A 7.2 mm power cable leaves a servo motor through the end wall of a moulded cover, and this piece seals it there against dust, water jets (IP65) and oil. Let y = 0 be the ends of two jaws inside the cover, which stand 6.6 mm apart, and h = 0 the plane of the cover's rim. The cable runs along y at h = 4.8 mm. The wall's inner face is at y = 4.9 mm at the rim and leans back to 3.9 mm at the roof, which is 9.4 mm high; at the rim the outer face is at 6.5 mm. The cable's notch in the wall is 8.8 mm wide with a round top centred on the cable, widens below it to 9.1 mm, and is open at the rim, where a rubber gasket closes it. A tug on the cable is taken elsewhere, but the seal must not creep out. 10,000 a year.

The notch is open on one side, so the seal can be laid in place with the cable and closed by the cover. It is nitrile rubber, pressed in a shut mould that parts at one face.

The piece has two steps. A neck fills the notch and is 0.15 mm larger at the sides and top, so the wall squeezes it onto the cable, while its flat foot rests on the gasket; it ends at y = 5.7 mm. Inside the wall a block, 11 mm wide and 3.7 mm long, forms a shoulder that stands 1.1 mm past the notch on each side at the cable's height, and a little less below. It keeps the neck from creeping out, while the jaws stop it from moving in.

The block is 9.65 mm high under a 9.4 mm roof, so closing the cover also presses it down on the gasket. The bore is 7 mm, which grips the 7.2 mm jacket.

The part in CadQuery (millimetres):

```python
"""Power bush. Its z is the brief's y, from the face that the jaws stop; its y is the height h above the cover's rim."""

import cadquery as cq

BUSH_BORE, BUSH_GROW = 7, 0.15  # the bush is moulded small on its cable and large in its seat
COVER_L = 45
COVER_H = 11
COVER_WALL = 1.6
POWER_H = 4.8
POWER_NECK = 8.8
POWER_BUSH_W = 11
JAW_TO = 38.5


def neck_section(plane, grow=0.0):
    """The notch in the cover's end wall, enlarged by grow at the sides and top; its foot stays at the rim."""
    r = POWER_NECK / 2 + grow
    return (
        cq.Workplane(plane)
        .moveTo(-r, POWER_H)
        .lineTo(-r - 0.15, 0)
        .lineTo(r + 0.15, 0)
        .lineTo(r, POWER_H)
        .threePointArc((0, POWER_H + r), (-r, POWER_H))
        .close()
    )


inner, roof = COVER_L - COVER_WALL - JAW_TO - 1.2, COVER_H - COVER_WALL + BUSH_GROW + 0.1
bush = (
    cq.Workplane("XY")
    .center(0, roof / 2)
    .rect(POWER_BUSH_W, roof)
    .extrude(inner)
    .edges("|Z")
    .fillet(1)
    .union(neck_section("XY", BUSH_GROW).extrude(COVER_L - JAW_TO - 0.8))
    .faces(">Z")
    .workplane(origin=(0, POWER_H, 0))
    .hole(BUSH_BORE)
)

result = bush
```
